Flyers change packs in the field, so this quadcopter needs a door that opens without tools and stays attached. Millimetres from the seam's centre, z up, nose at -y. The bay's front lies at y -60: half width 32.5 at z -45.5, 38.3 at z -17, 29 at z -8.8. Hinge line: y -60.15, z -45.5; shell knuckles, 4.8 across, fill x ±8 to ±16, and 2 mm pins run on to ±23. Above, a slot 15.6 wide passes under a ledge with its underside at z -2.8 and rear face at y -65.2. Lamps of 19.4 flank it at x ±21, z 2.5. Plugs lie inside, forward to y -72.1. The pack's front is y -58, its top z -10.3. A foam block, 24 x 10 and 10 thick, centred at z -37.3, presses it, squeezed by 2.5. The pack pushes with 10 N. Nothing may pass behind y -47. Yearly: 30,000.

The plugs make this a bowl rather than a flat lid: its front stands at y -75, and 1.5 mm walls leave the inside at -73.5. ABS suits it, because the catch can be moulded in and still bend.

A straight tongue would have little length to flex between door and ledge. I fold it into a hairpin, up to 15 mm wide and 2.1 mm thick, which runs in over the pack, turns at y -49 and comes back out to the thumb. Its square barb hooks 1 mm deep behind the ledge, so a push on the door cannot ramp it free. I estimate 4.5 N to release it, to be tested.

Knuckles from x 16.3 to 23 turn on the pins in 2.2 mm holes. A grid of ribs brings the foam's seat to y -65.5, for the 2.5 mm squeeze. Small cones on both sides give fingers a grip. The mould needs a side pin for each hinge hole.

The model, in build123d:

```python
"""Battery door."""

import math
from functools import cache
from build123d import *

WALL = 1.5
RIB = 1.0
DRAFT = 1.0
SHUT_OFF = 4  # lean of faces on which a mould's halves shut
CORNER = WALL / 2  # radius of the inside corners between walls
BAY_BOTTOM = -45.5
BAY_FRONT = -60
BAY_HALF = 32.5  # half width at the bottom
BAY_SLOPE = 11.5
BAY_CORNER = 5
DOOR_GAP = 0.3
DOOR_FRONT = -75
DOOR_SHOULDER = -17
DOOR_RIM_TOP = (29, -8.8)
DOOR_EDGE = 1.6
DOOR_FACE = ((27, -44.5), (27.4, DOOR_SHOULDER), (24, -10.4))  # right half of the flat front
DOOR_BEVEL = (-35, 17)  # height of the crease under which the front leans back, and its angle
DOOR_NUB = (33.2, -62.5, -32, 2.8)  # finger grips on both sides: x, y, z, radius
CUSHION = (24, 10, 10)  # soft foam, 40 kPa at a quarter's squeeze: it presses packs of 103 to 105 against the bay's rear wall
CUSHION_AT = (-65.5, -37.3)  # y of the ribs that it is stuck to, and z of its middle; the pack squeezes it by 2.5
CUSHION_RIBS = (5, 5.4)  # number and pitch
TAB = ((17.5, -11.5), (8.6, -7.3))  # foot and top of the raised middle of the door
TAB_BACK = -68.6
TAB_NOTCH = 23.4
TONGUE = (15, 2.1, 1.1)  # width, thickness and thickness at the nose of the catch, a hairpin whose upper leg the thumb presses down onto the door
CATCH_TOP = -3.1
CATCH_NOSE = -74.8
CATCH_BOW = (-52, 0.85)  # y and inner radius of the hairpin's bend
CATCH_TAPER = 3  # of its flanks inside the shell, along which the mould's halves shut
CATCH_Y = -65.2  # the face that the barb hooks behind
BARB = (1.3, 3.8)  # height and length: it hooks 1 deep and lets go at 4.5 N; the thumb draws it down by 1.35
HINGE_Y = BAY_FRONT - DOOR_GAP / 2
HINGE_R = 2.4
KNUCKLES = (8, 16, 23)  # the shell's knuckle runs from the first x to the second, the door's on to the third
HINGE_PIN = (2, 14)  # its knurl, 2.2 across, bites into the shell


def tan(degrees):
    return math.tan(math.radians(degrees))


def polar(radius, degrees):
    return radius * math.cos(math.radians(degrees)), radius * math.sin(math.radians(degrees))


def row(count, pitch):
    return [(k - (count - 1) / 2) * pitch for k in range(count)]


def tapered(outline, start, end, draft):
    """A drafted prism along z: the outline at height end, shrinking toward height start."""
    with BuildPart() as prism:
        with BuildSketch(Plane((0, 0, end), x_dir=(1, 0, 0), z_dir=(0, 0, start - end))):
            add(outline)
        extrude(amount=abs(start - end), taper=draft)
    return prism.part


def fin(length, thickness, start, end, draft=DRAFT / 2):
    """A drafted rib along x: length by thickness at height start, growing toward height end."""
    grow = 2 * abs(end - start) * tan(draft)
    with BuildSketch() as root:
        Rectangle(length + grow, thickness + grow)
    return tapered(root.sketch, start, end, draft)


def rounded_polygon(points, radius):
    with BuildSketch() as outline:
        Polygon(*points, align=None)
        fillet(outline.vertices(), radius)
    return outline.sketch


def both_sides(half):
    """A symmetric outline from its right half, listed from the bottom up."""
    return [*half, *[(-x, z) for x, z in reversed(half)]]


def across_y(y):
    """The plane at y in which a sketch's x and y are the product's x and z."""
    return Plane.XZ.offset(-y)


def bay_half(z):
    return BAY_HALF + (z - BAY_BOTTOM) * tan(BAY_SLOPE)


def door_rim(grow=0):
    """Outline of the door where it meets the bay."""
    half = [(BAY_HALF + grow * 0.8, BAY_BOTTOM - grow), (bay_half(DOOR_SHOULDER) + grow * 1.1, DOOR_SHOULDER + grow * 0.3), (DOOR_RIM_TOP[0] + grow * 0.4, DOOR_RIM_TOP[1] + grow)]
    return rounded_polygon(both_sides(half), BAY_CORNER + grow)


def barrel(x0, x1, radius):
    """A round on the door's hinge line from x0 to x1, and its mirror image."""
    with BuildPart() as rounds:
        with Locations(*[(side * (x0 + x1) / 2, HINGE_Y, BAY_BOTTOM) for side in (-1, 1)]):
            Cylinder(radius, x1 - x0, rotation=(0, 90, 0))
    return rounds.part


def door_face(shrink):
    """Outline of the door's flat front."""
    return rounded_polygon(both_sides([(x - shrink, z + shrink * way) for (x, z), way in zip(DOOR_FACE, (1, -0.3, -1))]), 3.6 - shrink)


def door_body(wall=0):
    """The door's bowl, or the room in it."""
    edge = DOOR_FRONT + DOOR_EDGE
    with BuildPart() as bowl:
        with BuildSketch(across_y(BAY_FRONT - DOOR_GAP)):
            add(door_rim(-wall * 1.1))
        with BuildSketch(across_y(DOOR_FRONT + wall if wall else edge)):
            add(door_face(wall * 1.1))
        loft(ruled=True)
        if not wall:
            for turn in (0, 30, 60, 90):  # the rounded front edge
                with BuildSketch(across_y(edge - polar(DOOR_EDGE, turn)[1])):
                    add(door_face(DOOR_EDGE - polar(DOOR_EDGE, turn)[0] + turn / 180))
            loft()
        crease, lean = DOOR_BEVEL
        split(bisect_by=Plane((0, DOOR_FRONT, crease), z_dir=(0, *polar(1, lean))).offset(wall), keep=Keep.TOP)
        if wall:
            flat, bevel = bowl.faces().filter_by(GeomType.PLANE).sort_by(Axis.Y)[:2]
            fillet(set(flat.edges()) ^ set(bevel.edges()), CORNER)
    return bowl.part


def tab_top(y):
    return TAB[1][1] + (y - CATCH_Y) * tan(0.7 * DRAFT)


def door_tab(wall=0):
    (foot, low), (crest, _) = TAB
    inset, drop = wall / 4, TONGUE[1] * bool(wall)
    with BuildPart() as tab:
        for y, grow in ((DOOR_FRONT + (wall or 0.1), 0), (BAY_FRONT if wall else BAY_FRONT - DOOR_GAP, 0.2)):
            with BuildSketch(across_y(y)):
                Polygon(*both_sides([(foot - inset + grow, low - 1.5 - wall - grow), (foot - inset + grow, low - drop + grow * bool(wall)), (crest - inset + grow, tab_top(y) - drop)]), align=None)
        loft(ruled=True)
        if wall:
            fillet(tab.faces().sort_by(Axis.Y)[0].edges().sort_by(Axis.Z)[-3:], CORNER)
    return tab.part


def door_notch():
    """Behind its front the raised middle drops to the roof's level, to pass under the shell, and the roof opens round the catch."""
    high = CATCH_TOP + BARB[0] + 1
    with BuildPart() as notch:
        for width, low, top, lean in ((TAB_NOTCH, DOOR_RIM_TOP[1] + 0.15, high, SHUT_OFF), (TONGUE[0] + 6, TAB[0][1] - 1, TAB[1][1], 0.7 * DRAFT)):
            with Locations((0, 0, (low + top) / 2)):
                add(fin(width, top - low, TAB_BACK, BAY_FRONT, lean), rotation=(-90, 0, 0))
    return notch.part


def catch_plan():
    """The catch seen from above, as a tall prism: widest where it leaves the door's roof, drafted toward its nose and tapered toward its bend."""
    flank = ((CATCH_NOSE - 2, 0.7 * DRAFT), (TAB_BACK, 0), (CATCH_BOW[0] + 4, CATCH_TAPER))
    with BuildPart() as plan:
        with BuildSketch():
            Polygon(*both_sides([(TONGUE[0] / 2 - abs(y - TAB_BACK) * tan(angle), y) for y, angle in flank]), align=None)
        extrude(amount=-BAY_BOTTOM, both=True)
    return plan.part


def door_catch():
    """The hairpin: its lower leg runs in from the door's roof, and its upper leg comes back out with the barb, under the shell's ledge."""
    (width, t, tip), (bow, r), (barb, ramp) = TONGUE, CATCH_BOW, BARB
    root, hook, middle = DOOR_FRONT + 1, CATCH_Y + 0.2, tab_top(bow) + r
    nose = CATCH_TOP + (CATCH_NOSE - hook) * tan(0.7 * DRAFT)
    with BuildPart() as catch:
        with BuildSketch(Plane.YZ):
            with BuildLine():
                Polyline((bow, middle - r), (root, tab_top(root)), (root, tab_top(root) - t), (bow, middle - r - t))
                ThreePointArc((bow, middle - r - t), (bow + r + t, middle), (bow, middle + r + t))
                Polyline((bow, middle + r + t), (hook + ramp, CATCH_TOP - 0.1), (hook + 0.6, CATCH_TOP + barb), (hook, CATCH_TOP + barb), (hook, CATCH_TOP), (CATCH_NOSE, nose))
                ThreePointArc((CATCH_NOSE, nose), (CATCH_NOSE - tip / 2, nose - tip / 2), (CATCH_NOSE, nose - tip))
                Line((CATCH_NOSE, nose - tip), (bow, middle + r))
                ThreePointArc((bow, middle + r), (bow + r, middle), (bow, middle - r))
            make_face()
        extrude(amount=width, both=True)
        add(catch_plan(), mode=Mode.INTERSECT)
    return catch.part


def door_skin():
    x, y, z, radius = DOOR_NUB
    with BuildPart() as skin:
        add(door_body())
        add(door_tab())
        with Locations((-x, y, z), (x, y, z)):
            Cone(radius / 2, radius, 2 * (BAY_FRONT - DOOR_GAP - y), rotation=(-90, 0, 0))
    return skin.part


def door_room():
    """The room in the door, less the ramps behind the knuckles and the grid of ribs behind the cushion."""
    (face, middle), (count, pitch) = CUSHION_AT, CUSHION_RIBS
    with BuildPart() as room:
        add(door_body(WALL))
        add(door_tab(WALL))
        add(door_notch())
        with Locations(*[(side * (KNUCKLES[1] + DOOR_GAP + KNUCKLES[2]) / 2, 0, BAY_BOTTOM + HINGE_R / 2) for side in (-1, 1)]):
            add(fin(KNUCKLES[2] - KNUCKLES[1] - DOOR_GAP - 0.2, HINGE_R - 0.1, HINGE_Y, DOOR_FRONT, 0.7 * DRAFT), rotation=(-90, 0, 0), mode=Mode.SUBTRACT)
        top = middle + CUSHION[1] / 2 - RIB
        with Locations(*[(x, 0, (top + BAY_BOTTOM) / 2) for x in row(count, pitch)]):
            add(fin(RIB * 0.9, top - BAY_BOTTOM, face, DOOR_FRONT, 0.7 * DRAFT), rotation=(-90, 0, 0), mode=Mode.SUBTRACT)
        with Locations((0, 0, middle), (0, 0, top)):
            add(fin(CUSHION[0], RIB * 0.9, face, DOOR_FRONT, 0.7 * DRAFT), rotation=(-90, 0, 0), mode=Mode.SUBTRACT)
    return room.part


def hinge_room():
    """Where the shell's knuckles lie in the door."""
    return barrel(KNUCKLES[0] - DOOR_GAP, KNUCKLES[1] + DOOR_GAP, HINGE_R + DOOR_GAP)


def door_pin_holes(end=BAY_HALF + 2):
    return barrel(KNUCKLES[1] + DOOR_GAP, end, HINGE_PIN[0] / 2 + 0.1)


@cache
def make_battery_door():
    with BuildPart() as door:
        add(door_skin())
        add(door_room(), mode=Mode.SUBTRACT)
        add(door_catch())
        add(hinge_room(), mode=Mode.SUBTRACT)
        add(barrel(KNUCKLES[1] + DOOR_GAP, KNUCKLES[2], HINGE_R))
        add(door_pin_holes(), mode=Mode.SUBTRACT)
    return door.part


result = make_battery_door()
```
